The column stands on a travelling carriage and guides a saddle, whose boom holds a welding torch over the work. Heights are from its foot.

- Foot: on a steel plate, with 108 mm free to each side of the column's centre and 125 mm behind its front face.
- Front face: two rail pads, 165 mm wide over both and centred. With their upper stops they end at 1,689 mm.
- One narrow side: the end of a drag chain, held by two M5 screws 36 mm apart, at 168 mm. Their middle lies 51 mm behind the front face.
- Load: saddle and boom weigh 115 kg. The boom's 75 kg shifts 420 mm sideways, at saddle heights up to 1,550 mm.
- Stiffness: that shift may move the torch, 910 mm out to the side, by no more than 0.2 mm in height.
- Surroundings: spatter and dust. Yearly need: 240.

Stiffness sideways matters most, so I lay the long side of a 203.2 x 101.6 mm box section along the boom. The shifting boom changes the moment by 75 x 9.81 x 0.42 = 309 N m. With a second moment of area of about 23 million mm4, the column turns by 0.1 mrad at the highest saddle place, or 0.09 mm at the torch.

The same side gives a flat of 184 mm between its corner radii, enough for the 165 mm of rail pads. The 7.94 mm wall takes M5 threads for the chain directly, without nuts inside a closed tube.

It is S235, sawn to 1,696 mm, so it ends 6 mm above the pads. Foot and pads are welded on. Besides the saw cuts, the two tapped holes are its only machining.

The model, in OpenSCAD:

```openscad
// Column.

$fn = 96;
eps = 0.01;

TUBE_WALL = 7.94;
TUBE_R = 9.5;
GROUND_16 = 15.4;
FRAME_TOP = 314;
GUIDE_H = 30;
TRACK_PAD_T = 25;
COLUMN_W = 203.2;
COLUMN_D = 101.6;
COLUMN_TOP = 2080;
CARRIAGE_TOP = FRAME_TOP + TRACK_PAD_T + GUIDE_H + GROUND_16;
LIFT_CHAIN_LONG = 1492;
LIFT_CHAIN_Z = 2028;
CHAIN_SCREW_IN = 16;
CHAIN_SCREWS = [-18, 18];

anchor = LIFT_CHAIN_Z - LIFT_CHAIN_LONG + CHAIN_SCREW_IN - CARRIAGE_TOP;


module rounded_rectangle(width, height, radius) {
    offset(r = radius)
        square([width - 2 * radius, height - 2 * radius], center = true);
}


module tube_section(width, height, radius = TUBE_R, wall = TUBE_WALL) {
    difference() {
        rounded_rectangle(width, height, radius);
        rounded_rectangle(width - 2 * wall, height - 2 * wall, radius - wall);
    }
}


module column() {
    difference() {
        linear_extrude(COLUMN_TOP - CARRIAGE_TOP)
            tube_section(COLUMN_W, COLUMN_D);

        // a tapped hole has its thread's major diameter
        for (y = CHAIN_SCREWS)
            translate([-COLUMN_W / 2 - eps, y, anchor])
                rotate([0, 90, 0])
                    cylinder(d = 5, h = TUBE_WALL + 2 * eps);
    }
}


column();
```
